Inside a microscope camera adapter, this piece sets the focus by fixing how far a lens stands from a shoulder in the aluminium body. Taking the shoulder as datum, the lens's flat face must lie 2.6 mm away nominally, and anywhere from 2.3 to 2.9 mm in 0.05 mm steps to suit the lens measured, each within 0.02 mm. Both lie in a 25.05 mm bore with a small tool radius in its corner; the shoulder reaches in to 22.4 mm, a 22 mm light path must stay open, and the 25 mm lens is pressed on with about 18 N at 24 mm diameter, for 2,000 adapters a year.

Focus rests on this length, so it has to be a hard piece with two true faces; a soft washer would creep under the steady 18 N. I use 6061-T6 like the body, turned from tube, parted off long and faced to its grade. Black anodising keeps the bore from shining into the light path.

The outside is 24.95 mm, 0.1 mm under the bore, so it drops in without jamming. The inside is 23 mm, clear of the light. Chamfers of 0.2 mm on all four edges keep it off the corner radius and leave a flat land from 23.4 to 24.55 mm. That land lies under the 24 mm circle where the lens is pressed, so the glass is squeezed and not bent. Pressure on it is 18/43 = 0.4 MPa. The drawn length is the middle grade, 2.6 mm.

CAD program (CadQuery, mm):

```python
"""Focus spacer.

Z = 0 is the end on the lens; the other end rests on the body's inner shoulder, at CEILING_Z in the adapter.
SHOULDER_Z is another shoulder, where the camera seats.
"""

import cadquery as cq

FINE_EDGE = 0.2
LENS_PLAY = 0.05
SPACER_PLAY = 0.1
SPIGOT_H = 6
FLANGE_H = 6
BARREL_H = 16.5
SHOULDER_H = 3
FLANGE_Z = SPIGOT_H + FLANGE_H
BARREL_Z = FLANGE_Z + BARREL_H
SHOULDER_Z = BARREL_Z + SHOULDER_H
CEILING_Z = 22.5
LENS_D, LENS_T, LENS_R, INDEX = 25, 7, 56, 1.62  # the lens is two cemented glasses, both of this index
RATIO = 0.63
FOCAL = LENS_R / (INDEX - 1)  # suits an image 60 above the face of the microscope's photo port, where the adapter sits
FLANGE_FOCAL = 17.526  # C-mount, shoulder to sensor
LENS_BORE = LENS_D + LENS_PLAY
LENS_Z = round(SHOULDER_Z + FLANGE_FOCAL - FOCAL * (1 - RATIO) + LENS_T / INDEX - LENS_T, 1)
APERTURE = 23
SPACER_D, SPACER_Z = LENS_BORE - SPACER_PLAY, LENS_Z + LENS_T
SPACER_H = CEILING_Z - SPACER_Z  # faced in grades of 0.05, to 0.3 each way, and picked by the lens's back focus

spacer = (
    cq.Workplane("XY")
    .circle(SPACER_D / 2)
    .circle(APERTURE / 2)
    .extrude(SPACER_H)
    .edges("%CIRCLE")
    .chamfer(FINE_EDGE)
)

result = spacer
```
